This is the front one of two levers that swing a sorting robot's tray by 45 degrees. Measure from the hinge axis, inward meaning away from the tray's open side. Flanged bushes, 12 mm outside and 4 mm long under the flange, go in at the hinge and at the drive pin, 5 mm outward and 51.8 mm down. The tray's carrier, 5 mm thick, has its underside 29.5 mm up and a 4.8 x 14.3 mm slot centred 75 mm inward, to locate on. Two M4 screws pass through at 56 and 94 mm inward, 24.5 mm up; a 6 x 3 mm magnet sits 38 mm inward, 1 mm up. The body's top, from 12.5 to 15 mm up, has a 7 mm wide slot from 19 mm outward to 119 mm inward. The lever passes 15 N m from pin to tray. We need 2,000 a year.

The hinge lies under the body's top and the tray above it, so the lever has to rise through a 7 mm slot. A flat 4 mm plate leaves 1.5 mm on each side and matches the bushes' length.

Near the hinge the upper edge stays 11 mm above the axis, below the body's top. Farther in it climbs through the slot to a flat shoulder under the carrier. A 14 mm tab, 4.5 mm high, enters the carrier's slot and ends below its upper face. The cross screws have 4.5 mm holes and the magnet is glued into a 6.1 mm one.

The magnet's hole makes the weakest place. Counting only the 9.5 mm of metal above it, the section is 4 x 9.5² / 6 = 60 mm³, so 15 N m gives at most 250 MPa, below the 355 MPa yield of S355.

The outline is laser-cut. Both bush seats are reamed to 12 mm, as a cut edge is too rough for a press fit, and chamfered on the side where the bushes enter.

CAD program (build123d, mm):

```python
"""Tilt arm."""

import math
from build123d import *

SIDES = (-1, 1)
CLEAR = {3: 3.4, 4: 4.5, 5: 5.5, 6: 6.2, 8: 8.4}


def grid(x, y, pitch_x, pitch_y):
    """Corners of a rectangle about x, y; two points if one pitch is nil."""
    return sorted({(x + i * pitch_x / 2, y + j * pitch_y / 2) for i in SIDES for j in SIDES})


def polar(centre, radius, angle):
    return centre[0] + radius * math.cos(math.radians(angle)), centre[1] + radius * math.sin(math.radians(angle))


def heading(start, end):
    return math.degrees(math.atan2(end[1] - start[1], end[0] - start[0]))


def aim(start, length, centre, radius):
    """The direction of a link from start whose other end lies on a circle, below its centre."""
    span = math.dist(start, centre)
    return heading(start, centre) - math.degrees(math.acos((span ** 2 + length ** 2 - radius ** 2) / (2 * span * length)))


ARM_T = 4
CARRIER_TOP = 129.5
CARRIER_Y = 45
CARRIER_T = 5
ARM_TOP = CARRIER_TOP - CARRIER_T
TAB_W = 14
TAB_H = 4.5
SADDLE_H = 10
ARM_SCREWS = grid(CARRIER_Y, ARM_TOP - SADDLE_H / 2, 38, 0)
HINGE, CRANK_AXIS = (120, 95), (20, 76)
THROW, ROD_L, LEVER, PAST_CENTRE = 20, 90, 52, 5
CRANK_ANGLE = aim(CRANK_AXIS, ROD_L + THROW, HINGE, LEVER) + PAST_CENTRE
CRANK_PIN = polar(CRANK_AXIS, THROW, CRANK_ANGLE)
ROD_ANGLE = aim(CRANK_PIN, ROD_L, HINGE, LEVER)
LEVER_PIN = polar(CRANK_PIN, ROD_L, ROD_ANGLE)
ARM_OUTLINE = [(131, 106, 10), (88, 106, 8), (74, ARM_TOP, 4),
               (CARRIER_Y + TAB_W / 2, ARM_TOP, 0), (CARRIER_Y + TAB_W / 2, ARM_TOP + TAB_H, 2), (CARRIER_Y - TAB_W / 2, ARM_TOP + TAB_H, 2), (CARRIER_Y - TAB_W / 2, ARM_TOP, 0),
               (18, ARM_TOP, 4), (18, 113, 4), (45, 104, 20), (106, 81, 12), (115, 32, 9), (136, 32, 9)]
MAGNET_AT = (82, 96)
MAGNET_D = 6
BUSH_D = 12
MOUTH = 0.3  # chamfer of small bores


def rounded(corners):
    """A polygon of x, y, corner radius."""
    with BuildSketch() as outline:
        with BuildLine():
            Polyline([c[:2] for c in corners], close=True)
        make_face()
        for x, y, radius in corners:
            if radius:
                fillet(outline.vertices().sort_by_distance((x, y, 0))[0], radius)
    return outline.sketch


def bell_crank(inner_face, *holes):
    """An arm, drawn about the hinge; its two bushes go in from the inner face. Further holes are places and a diameter."""
    with BuildPart() as arm:
        with BuildSketch():
            with Locations((-HINGE[0], -HINGE[1])):
                add(rounded(ARM_OUTLINE))
                for places, diameter in holes:
                    with Locations(places):
                        Circle(diameter / 2, mode=Mode.SUBTRACT)
        extrude(amount=ARM_T)
        with Locations([inner_face.shift_origin(inner_face.origin + Vector(place) - Vector(HINGE)) for place in (HINGE, LEVER_PIN)]):
            CounterSinkHole(BUSH_D / 2, BUSH_D / 2 + MOUTH, counter_sink_angle=90)
    return arm.part


result = bell_crank(Plane.XY.offset(ARM_T), (ARM_SCREWS, CLEAR[4]), ([MAGNET_AT], MAGNET_D + 0.1))
```
